A wall printer's rear axle sits in a cradle that rocks ±2° about a level pivot, and this piece is the cradle's front cross-member, through which a screw jack tilts it. Taking the pivot as datum, the two side cheeks have their inner faces at ±117 mm and are held by M5 screws 14 mm below and 20 mm above it; the pivot screw has an M10 thread. The jack pushes up to 2 kN on a 6 mm pin at 73 mm to the right and 20 mm up, moving in a straight line. Its fork straddles this piece with a 10.6 mm gap and has its floor at +8 mm; the jack's 42 mm square body stands below, up to -6 mm. A 5 mm motor lead crosses 52 mm to the left and 10 mm up. Floor and deck lie 40 mm below and above the pivot. 200 are needed a year.

The jack stands right under the bar, so the bar has to bridge it. I mill it from 6061-T6 plate, 234 × 55 × 10 mm; 10 mm leaves the fork 0.3 mm on each side.

A notch 50 mm wide, open below, clears the 42 mm jack by 4 mm a side and stops 2 mm above the fork's floor. The bridge left over it is 21 mm high. Taken as a cantilever from the notch's edge, it sees 2,000 N × 25 mm = 50 N m on 735 mm³, or 68 MPa, well inside the alloy's strength.

The pin swings on an arc while the jack moves straight, a difference of about 0.7 mm, so its hole is a level slot, 12 × 6.1 mm. The M10 pivot thread passes through the full thickness. The M5 threads run in from the ends; the leg beyond the notch is 19 mm wide and holds their 14 mm depth. A 24 mm hole lets the motor lead through with room to move.

CAD program (CadQuery, mm):

```python
"""Lever bar. The cradle's front bar bridges the levelling actuator, whose fork pin works in its slot.
Drawn at its place in the machine: x points right, z up, and the pivot's axis runs along y through x = 12, z = 140."""

import cadquery as cq

PITCH = 0.8
TAP_DRILL = 4.2
TRACK_X = 12
PLATFORM_Z = 100
LEVEL_BULKHEAD_Y = (196, 212)
CABLE_WAY_D, CABLE_WAY_X, CABLE_WAY_Z = 30, (-110, -40), 150
END_PLAY, BUSH_FLANGE = 0.1, 1
NEMA17 = 42
TRIM_REACH = 60
WEB_T = 10
PIN_SLOT = (12, 6.1)
LEVEL_LEVER = 73
PIVOT_Z = 140
CRADLE_Y = LEVEL_BULKHEAD_Y[1] + BUSH_FLANGE + END_PLAY
CRADLE_HALF = 117
CHEEK_T = 15
BAR_Z = (116, 171)
BAR_Y = CRADLE_Y + WEB_T / 2

CHEEK_SCREW_D, CHEEK_SCREW_LENGTH = 5, 25

x, pin_z = TRACK_X + LEVEL_LEVER, PLATFORM_Z + TRIM_REACH
notch_z = (BAR_Z[0] - 10, pin_z - 10)

notch = (
    cq.Workplane("XY")
    .box(NEMA17 + 8, WEB_T, notch_z[1] - notch_z[0])
    .edges("|Y")
    .fillet(6)
    .translate((x, BAR_Y, sum(notch_z) / 2))
)

bar = (
    cq.Workplane("XZ", origin=(0, CRADLE_Y + WEB_T, 0))
    .moveTo(TRACK_X, sum(BAR_Z) / 2)
    .rect(2 * CRADLE_HALF, BAR_Z[1] - BAR_Z[0])
    .extrude(WEB_T)
    .moveTo(TRACK_X, PIVOT_Z)
    .circle(10 / 2)  # M10 of the shoulder screw
    .cutBlind(WEB_T)
    .moveTo(CABLE_WAY_X[1], CABLE_WAY_Z)
    .circle((CABLE_WAY_D - 6) / 2)
    .cutBlind(WEB_T)
    .pushPoints([(x, pin_z)])
    .slot2D(*PIN_SLOT)
    .cutBlind(WEB_T)
    .cut(notch)
)

# Tapped holes: blind with two spare pitches and the tap drill three beyond.
thread = CHEEK_SCREW_LENGTH - CHEEK_T + 2 * PITCH
for s in (-1, 1):
    end = cq.Workplane("YZ", origin=(TRACK_X + s * CRADLE_HALF, 0, 0)).pushPoints([(BAR_Y, z) for z in (126, 160)])
    bar = bar.cut(end.circle(CHEEK_SCREW_D / 2).extrude(-s * thread))
    bar = bar.cut(end.circle(TAP_DRILL / 2).extrude(-s * (thread + 3 * PITCH)))

result = bar
```
